Between knee and ankle of a walking robot's leg, one light link is needed. Datum: centre of the knee axis, x along it, toes toward −y, leg straight.
- Knee: horn and idler faces at x = ±24 mm. Ankle pitch: the same faces, 198 mm below. All four are 28 mm across, with eight M2.5 threads evenly spaced on a 22 mm circle, one straight above the axis, and 10 mm hubs 2 mm proud.
- The link slides up onto the knee, and the ankle's servos slide up into it.
- The thigh ends inside the knee fork, 43.6 mm wide there, with its back 30.5 mm behind the axis. The knee bends 90°.
- The ankle swings 45° each way. A servo ahead of it, 40.2 mm wide, sweeps a 71 mm radius with its horn.
- Two 3 mm leads pass through, with slack for the knee.
- 6 N m stall at each joint; dry lab; 10 a year.

Both ends are forks, so I make one tube that opens into a fork at each end. It is printed in ABS lying on its back, with the layers along the limb. The forks are 49.2 mm wide inside, and 0.6 mm pads bring the plastic to the horns' faces.

At 90° of bend the thigh's back comes to lie 30.5 mm below the knee axis. The rear wall is therefore notched down to 35 mm. At the ankle an arch crowns 73 mm above the axis, outside the servo's 71 mm sweep, and the leads come out there. The hollow calf, 68 mm wide, holds their slack in a coil.

Grooves for the hubs open up at the knee and down at the ankle, as the parts slide together. Each ring has seven holes drilled to 2.55 mm, and at stall 4 mm of plastic bears 7.8 MPa. The skin is 1.6 mm below the knee and thickens to 3 mm at the arch.

The part in build123d (millimetres):

```python
"""Shank."""

import math
from functools import cache
from build123d import *

SHANK = 198
HORN_FACE = 24
HORN_D = 28
HORN_PCD = 22
HUB_D = 10
HUB_H = 2
M25_CBORE = 5.4
CBORE_L = 22
M25_FIT = 2.55  # drilled to the screws' own size in a jig: they clock a link to its horn, and carry the torque as pins
RING_GRIP = 4
GROOVE_W, GROOVE_H, FLARE = HUB_D + 0.4, HUB_H + 0.4, 4  # passes the hub as a fork slides on
LEAD_L = 2
WALL = 3
SKIN, SKIN_RUN = 1.6, 40  # the curved shells between rims, cheeks and floors are four beads thick; a limb's wall runs out into them over that length
LIMB_FULL = (2.3, 2.3)
SHANK_ROWS = [(14, 33, -41, 32), (2, 34, -40.5, 32), (-10, 34, -39, 30.5), (-23, 33, -35.5, 27.5), (-36, 31, -32.5, 25), (-50, 30, -31, 24.5), (-65, 31, -33, 26.5),
              (-82, 33, -34.5, 29), (-100, 34, -34, 29.5), (-118, 32.5, -32, 28), (-134, 31, -29, 26), (-152, 30.5, -27, 24.5), (-172, 31, -28, 27), (-194, 32, -30, 30), (-216, 32, -30, 30)]
SHANK_FORK, CUP_R, BLUNT = 2 * HORN_FACE + 1.2, 1.5, 1
KNEE_NOTCH, KNEE_NOTCH_R = -35, 8  # lets the knee fold
ARCH_Z, ARCH_R, ARCH_TILT, TAPER_Z, ANKLE_CHEEK_R = -125, 16, 5, -148, 17
SHANK_ROOM = [(SHANK_FORK / 2, 16), (SHANK_FORK / 2, -58), (36, -82), (36, -96), (22.6, -122), (22.6, ARCH_Z - ARCH_R)]  # x, z
SHANK_THIN = (-82, -23)  # the wall is a skin between the cup's rim and the arch
LOW = (Align.CENTER, Align.CENTER, Align.MIN)
UP = (0, 0, 1)
DOWN = (0, 0, -1)


def facing(origin, out, up):
    """A place whose z points along out and whose y points along up."""
    return Plane(origin, x_dir=Vector(up).cross(Vector(out)), z_dir=out).location


def ring(full=False):
    """The holes of a horn; in a fork the first lies over the hub's groove, and takes no screw."""
    return [(HORN_PCD / 2 * math.sin(k * math.pi / 4), HORN_PCD / 2 * math.cos(k * math.pi / 4)) for k in range(0 if full else 1, 8)]


def oval(z, x0, x1, y0, widest, y1, full, lean=0):
    """A closed outline at height z. full: 2 an ellipse, more is squarer, for front and back; lean shifts the front tip."""
    points = []
    for k in range(32):
        c, s = -math.sin(k * math.pi / 16), math.cos(k * math.pi / 16)
        n = full[s > 0]
        r = (abs(c) ** n + abs(s) ** n) ** (-1 / n)
        points.append(((x0 + x1 + (x1 - x0) * r * c) / 2 + lean * min(r * s, 0) ** 2, widest + r * s * (y1 - widest if s > 0 else widest - y0), z))
    return Wire([Edge.make_spline(points, periodic=True, parameters=list(range(33)))])


def limb(rows):
    """The outside of thigh or shank, or the room in it."""
    return Solid.make_loft([oval(z, -half, half, y0, (y0 + y1) / 2, y1, LIMB_FULL) for z, half, y0, y1 in rows])


def hollow(rows, thin):
    """Rows of the room in a limb, whose wall thins to the skin between two heights."""
    away = [min(max(thin[0] - z, z - thin[1], 0) / SKIN_RUN, 1) for z, *_ in rows]
    walls = [SKIN + (WALL - SKIN) * math.sin(share * math.pi / 2) ** 2 for share in away]
    return [(z, half - wall, y0 + wall, y1 - wall) for (z, half, y0, y1), wall in zip(rows, walls)]


def curves(builder, low, high):
    """The edges that the last cut left in a limb's skin, between two heights."""
    return [e for e in builder.edges(Select.LAST).filter_by(GeomType.BSPLINE) if low < e.center().Z < high]


@cache
def horn_seat(mouth, full=False, groove=GROOVE_H, grip=RING_GRIP):
    """What a cheek leaves free for a horn or idler whose face is z = 0: fitted holes with counterbores, and the hub's groove, which opens at y = mouth."""
    with BuildPart() as seat:
        with Locations(*ring(full)):
            Cylinder(M25_FIT / 2, grip, align=LOW)
        with Locations(*[(x, y, grip) for x, y in ring(full)]):
            Cylinder(M25_CBORE / 2, CBORE_L, align=LOW)
        with BuildSketch(Plane.XY.offset(-1)):
            Circle(GROOVE_W / 2)
            if mouth:
                half, start = GROOVE_W / 2, mouth - 1
                Polygon((-half, 0), (half, 0), (half, start), (half + FLARE, start + FLARE), (-half - FLARE, start + FLARE), (-half, start), align=None)
        extrude(amount=groove + 1)
    return seat.part


@cache
def horn_pad(height):
    """The raised face on the inside of a cheek; its flank leads the horn in."""
    with BuildPart() as pad:
        Cone(HORN_D / 2 + 0.5, HORN_D / 2 + 0.5 + min(height, 2), height, align=LOW)
    return pad.part


def fork(z, way):
    """The seats of horn and idler in a pitch fork, with the grooves open along way."""
    return [facing((side * HORN_FACE, 0, z), (side, 0, 0), way) for side in (1, -1)]


KNEE_SEATS = fork(0, UP)
ANKLE_SEATS = fork(-SHANK, DOWN)

top, reach = SHANK_ROWS[0][0], 50
with BuildPart() as room:
    add(limb(hollow([(top + 1, *SHANK_ROWS[0][1:]), *SHANK_ROWS[1:]], SHANK_THIN)))
    with BuildSketch(Plane.XZ):  # the cheeks stay solid, and run out into the wall
        Polygon(*[(side * x, z) for side in (1, -1) for x, z in SHANK_ROOM[::side]], align=None)
    extrude(amount=reach, both=True, mode=Mode.INTERSECT)
with BuildPart() as shank:
    add(limb(SHANK_ROWS))
    fillet(shank.edges().group_by(Axis.Z)[-1], CUP_R)
    with BuildSketch(Pos(0, 0, ARCH_Z) * Rot(90 + ARCH_TILT, 0, 0)):  # arch over the ankle, higher at the back
        with Locations((0, -2 * reach)):
            RectangleRounded(SHANK_FORK, 4 * reach, ARCH_R)
    extrude(amount=reach, both=True, mode=Mode.SUBTRACT)
    chamfer(curves(shank, SHANK_ROWS[-1][0] + 1, ARCH_Z + ARCH_R), BLUNT)
    with BuildSketch(Plane.XZ):  # hollow of the knee
        with Locations((0, KNEE_NOTCH + reach)):
            RectangleRounded(SHANK_FORK, 2 * reach, KNEE_NOTCH_R)
    extrude(amount=-reach, mode=Mode.SUBTRACT)
    chamfer(curves(shank, KNEE_NOTCH - 1, 0), BLUNT)
    with BuildSketch(Plane.YZ):  # the ankle cheeks end round
        Polygon((-reach, top + 1), (-reach, TAPER_Z), (-ANKLE_CHEEK_R, -SHANK), (ANKLE_CHEEK_R, -SHANK), (reach, TAPER_Z), (reach, top + 1), align=None)
        with Locations((0, -SHANK)):
            Circle(ANKLE_CHEEK_R)
    extrude(amount=reach, both=True, mode=Mode.INTERSECT)
    add(room.part, mode=Mode.SUBTRACT)
    for seats, mouth in ((KNEE_SEATS, top - LEAD_L - BLUNT / 2), (ANKLE_SEATS, ANKLE_CHEEK_R)):
        with Locations(*seats):
            add(horn_pad(SHANK_FORK / 2 - HORN_FACE))
            add(horn_seat(mouth), mode=Mode.SUBTRACT)
    split(bisect_by=Plane.XY.offset(top), keep=Keep.BOTTOM)

result = shank.part
```
